- Holds a 0.3 mm thick, 180 micron nylon mesh over the debris tray of a pool cleaner; water passes upward. Owners lift it out to rinse.
- Datum: tray deck, z 0, plan centre, mm.
- Tray opening, per quarter: (128,28)R12, (180,30)R6, (171.5,68)R30, (157,93)R30, (128,128)R100, (91,158.5)R18, (63,143)R35, (37,143)R10, (35,107)R10, moved in by 2.5; its wall leans in 1° below.
- A central well wall ends at z 0. Its outer face is 5.2 outside a 108x96 R12 rectangle, widening 0.6° below. A box stands in the well and reaches 2.3 outside that rectangle at the frame's height.
- Sixteen shell ribs hold the outer rim at z 2.6, outside a line 5.3 within the first outline. Eight box ribs reach z 3.2, up to 6.5 outside the rectangle. Elsewhere the room ends at z 10.
- Suction up to 5 kPa, upward.
- Grit of 0.2 should not pass the edges.
- Chlorinated water. 30,000 a year.

Suction tries to lift and bow a wide, thin ring, so stiffness decides the shape. PP is moulded straight over the mesh, which lies in the parting face and so needs no glue or clamp.

The frame is a 10 mm rim at each edge, joined by sixteen bars 4 mm wide, all 2.5 mm thick. Ribs 1.8 mm thick stand on rims and bars up to 9.7 mm, which uses nearly all the height. They keep clear of the places where the hold-down ribs land.

A skirt 6 mm deep hangs from each edge, so that a frame lifted a millimetre or two still overlaps the walls. Plain skirts would let grit of 0.2 past while a rim is lifted: an inner one 0.14 mm off its wall opens to 0.27 mm on one side if the frame shifts, and an outer one at 0.24 to 0.28 mm opens to 0.42 mm. So each skirt stands about 1 mm off its wall, and carries round its foot a TPE fin 0.4 mm thick that reaches 0.5 mm past the wall and bends up against it. At 60 Shore A, suction of 5 kPa bends the fin by 0.2 mm and the wall bends it by about 1 mm, so it stays on the wall.

The TPE is an SEBS grade, which bonds to PP and bears chlorinated water. It is moulded on in a second shot, and also forms the lowest 1 mm of each skirt, which feeds the thin fin. The fins are soft enough to spring out of the mould.

Eight pads on the outer skirt, above the fin, centre the frame. They stand on the flanks of the four notches in the tray opening, 0.13 to 0.15 mm off the wall, and their lower ends slope as a lead-in. The frame can then shift by 0.21 mm at most, and the fins keep 0.29 mm of their 0.5. Pads on the inner skirt would lie too near the middle: 0.14 mm of play 40 mm out lets the frame turn by 0.6 mm at 175 mm, which takes the outer fin off its wall.

The mesh must end clear of the skirts. Its designer is asked to cut it 5.4 mm within the first outline and 8.1 mm outside the rectangle, 0.8 mm farther from each wall than plain skirts would need.

The model, in CadQuery:

```python
"""Filter frame."""

from math import atan2, copysign, cos, radians, tan
import cadquery as cq

WALL = 2.5  # tray
RIB_DRAFT = 0.6  # ribs, bosses and bores
ENDS = (0, 180)  # each bar is repeated half a turn on
BOX = [(54, 48, 12)]  # quarter of the 108 x 96 rectangle
TUB = [(128, 28, 12), (180, 30, 6), (171.5, 68, 30), (157, 93, 30), (128, 128, 100), (91, 158.5, 18), (63, 143, 35), (37, 143, 10), (35, 107, 10)]  # quarter
WELL_WALL = (3.7, 5.2)  # its faces, outside that rectangle
FILTER_T, FILTER_H, FILTER_RIM, FILTER_SKIRT, MESH_T = 2.5, 9.7, 10, 6, 0.3
FIN_T, FIN_BITE = 0.4, 0.5  # the soft fins round the skirts' feet, and their reach past the walls
FILTER_BARS, FILTER_RIB_T, FILTER_RIB_IN = (0, 24, 45, 66, 90, 114, 135, 156), 1.8, 6  # directions of the bars; the ribs on bars and rims


def half(corners):
    """The whole outline from its half on +Y."""
    return corners + [(x, -y, r) for x, y, r in reversed(corners) if y]


def quarter(corners):
    """The whole outline from its first quarter."""
    return half(corners + [(-x, y, r) for x, y, r in reversed(corners) if x])


def oblong(length, width, radius=0, x=0, y=0):
    return [(x + a * length / 2, y + b * width / 2, radius) for a, b in ((1, 1), (-1, 1), (-1, -1), (1, -1))]


def outline(corners, z=0, grow=0):
    """Lines and tangent arcs through the corners at height z, moved outward by grow."""
    if sum(a[0] * b[1] - a[1] * b[0] for a, b in zip(corners, corners[1:] + corners[:1])) < 0:
        corners = corners[::-1]
    points, bends = [cq.Vector(x, y, 0) for x, y, _ in corners], []
    for k, (here, (_, _, radius)) in enumerate(zip(points, corners)):
        a, b = (here - points[k - 1]).normalized(), (points[(k + 1) % len(points)] - here).normalized()
        turn = atan2(a.cross(b).z, a.dot(b))
        side, out = copysign(1, turn), cq.Vector(a.y + b.y, -a.x - b.x, 0).normalized()
        tip = here + out * (grow / cos(turn / 2))
        radius = radius and max(radius + side * grow, 0.3)
        run = radius * tan(abs(turn) / 2)
        bends.append((tip - a * run, tip - out * (side * radius * (1 / cos(turn / 2) - 1)), tip + b * run, radius))
    path = cq.Workplane("XY", origin=(0, 0, z)).moveTo(bends[0][0].x, bends[0][0].y)
    for (_, middle, end, radius), after in zip(bends, bends[1:] + bends[:1]):
        if radius:
            path = path.threePointArc((middle.x, middle.y), (end.x, end.y))
        path = path.lineTo(after[0].x, after[0].y)
    return path.close()


def prism(corners, z0, z1, draft=0, grow=0):
    """The outline, grown, at z0, drawn to z1. A positive draft narrows it on the way."""
    start = outline(corners, z0, grow)
    if not draft:
        return start.extrude(z1 - z0)
    end = outline(corners, z1, grow - abs(z1 - z0) * tan(radians(draft)))
    return cq.Workplane(obj=cq.Solid.makeLoft([start.val(), end.val()], True))


def wall(corners, z0, z1, inner, outer, draft=RIB_DRAFT):
    """A closed rib between two offsets of an outline, as thick as that at its free edge z0, and thicker at its root z1."""
    return prism(corners, z0, z1, -draft, outer).cut(prism(corners, z0, z1, draft, inner))


def turned(body, angles):
    shape = body.val()
    return body.newObject([shape.rotate(cq.Vector(0, 0, 0), cq.Vector(0, 0, 1), a) for a in angles]).combine()


def make_filter_mesh():  # 180 micron nylon
    return prism(quarter(TUB), 0, MESH_T, 0, -WALL - 2.9).cut(prism(quarter(BOX), 0, MESH_T, 0, WELL_WALL[1] + 2.9))


def make_filter_frame():
    """Ribbed against the pump's suction. At the +X and -X ends the shell's floor, at z = 10, holds the outer rib down."""
    ways, lip = [way + end for way in FILTER_BARS for end in ENDS], WELL_WALL[1] + 1
    ring = FILTER_RIM - 1  # the inner rib, outside the box's
    bars = turned(prism(oblong(200, 4, 0, 100), 0, FILTER_T), ways).intersect(prism(quarter(TUB), 0, FILTER_T, 0, -2))
    ribs = (
        turned(prism(oblong(160, FILTER_RIB_T, 0, 120), FILTER_H - 0.5, 1, -RIB_DRAFT), ways)
        .intersect(prism(quarter(TUB), 0, FILTER_H, 0, -FILTER_RIB_IN - FILTER_RIB_T / 2))
        .cut(prism(quarter(BOX), 0, FILTER_H, 0, ring + FILTER_RIB_T / 2))
    )
    # on the flanks of the opening's notches, where they centre the frame and keep it from turning
    pads = (
        turned(prism(oblong(6, 80, 0, 160), -5, 0.5), ENDS)
        .union(turned(prism(oblong(90, 6, 0, 0, 125), -5, 0.5), ENDS))
        .intersect(prism(quarter(TUB), -4, 1, -30, -WALL - 1.2))  # lead-in
        .intersect(wall(quarter(TUB), -FILTER_SKIRT, 1, -WALL - 1.5, -WALL - 0.22))
    )
    return (
        wall(quarter(TUB), 0, FILTER_T, 1 - FILTER_RIM, 1, 0)
        .union(bars)
        .union(prism(quarter(BOX), 0, FILTER_T, 0, 3 + FILTER_RIM))
        .union(wall(quarter(TUB), FILTER_H, 1, -FILTER_RIB_IN - FILTER_RIB_T, -FILTER_RIB_IN))
        .union(wall(quarter(BOX), FILTER_H, 1, ring, ring + FILTER_RIB_T))
        .union(ribs)
        .union(wall(quarter(TUB), -FILTER_SKIRT, 1, -WALL - 2.4, -WALL - 1.15))
        .union(wall(quarter(BOX), -FILTER_SKIRT, 1, lip, lip + 1.3))
        .union(pads)
        # The fins, as moulded; they and the lowest 1 mm of the skirts are TPE
        .union(wall(quarter(TUB), -FILTER_SKIRT, FIN_T - FILTER_SKIRT, -WALL - 1.8, FIN_BITE - WALL - 0.1, 0))
        .union(wall(quarter(BOX), -FILTER_SKIRT, FIN_T - FILTER_SKIRT, WELL_WALL[1] + 0.06 - FIN_BITE, lip + 0.6, 0))
        .cut(prism(quarter(BOX), 0, FILTER_T, 0, 3))
        .cut(make_filter_mesh())
    )


result = make_filter_frame()
```
